On steep lawns a robot mower's driving torque tries to lift its nose. We need at least 0.28 kg of ballast across the front, and the same piece should tie the two caster arms together. Each arm has a flat top with a round spigot, 8.6 mm across and 2 high, and a hole in its middle for a 4.2 mm screw with an 8 mm head. The spigots stand 265.6 mm apart, level with each other. Neighbouring parts leave a strip 19 mm wide, 10 mm high and 420 long, centred on the spigots. Splashes and wet grass reach it. Volume is 10,000 a year.

Weight in little room points to steel: the same bar in aluminium would weigh only 0.11 kg. A standard flat bar of 5/8 x 1/4 inch fits the strip and needs only sawing and drilling, so no tool has to be paid for. At 400 mm long it weighs 1.59 x 0.635 x 40 cm³ x 7.85 g = 0.32 kg, or 0.31 after drilling. The ends that pass the arms are there for their weight.

Each 5 mm screw hole has a 9.4 mm counterbore, 2.5 deep, in the underside. It drops over the spigot with 0.8 mm of play, so the spigots locate the bar while it is screwed down. About 2.5 mm of steel remains under each screw head. Zinc plating after drilling protects the holes too.

CAD program (CadQuery, mm):

```python
"""Front beam. Ties the caster brackets together; its weight keeps the casters loaded on a slope."""

import math
import cadquery as cq

IN = 25.4
SIDES = (-1, 1)
CASTER_AT = (335, 140)
BRACKET_ANGLE = 9
BEAM_AT, BEAM_SIZE, BEAM_HOLE = -46, (5 / 8 * IN, 400, IN / 4), 5  # flat bar 5/8 x 1/4 inch
BEAM_SEAT = (9.4, 2.5)


def tan(angle):
    return math.tan(math.radians(angle))


def polar(r, angle, x=0, y=0):
    return x + r * math.cos(math.radians(angle)), y + r * math.sin(math.radians(angle))


def on_bracket(along, s):
    x, y = polar(along, BRACKET_ANGLE, *CASTER_AT)
    return x, s * y


BEAM_SCREWS = [on_bracket(BEAM_AT, s) for s in SIDES]


def drilled(d, depth, point=140):
    """A blind hole with the point of its drill."""
    return (
        cq.Workplane("XZ")
        .polyline([(0, 0), (d / 2, 0), (d / 2, depth), (0, depth + d / 2 * tan(90 - point / 2))])
        .close()
        .revolve(360, (0, 0), (0, 1))
    )


beam = (
    cq.Workplane("XY")
    .box(*BEAM_SIZE, centered=(True, True, False))
    .faces(">Z")
    .workplane(origin=(0, 0, 0))
    .pushPoints([(0, y) for _, y in BEAM_SCREWS])
    .hole(BEAM_HOLE)
)
for _, y in BEAM_SCREWS:
    beam = beam.cut(drilled(*BEAM_SEAT, 118).translate((0, y, 0)))

result = beam
```
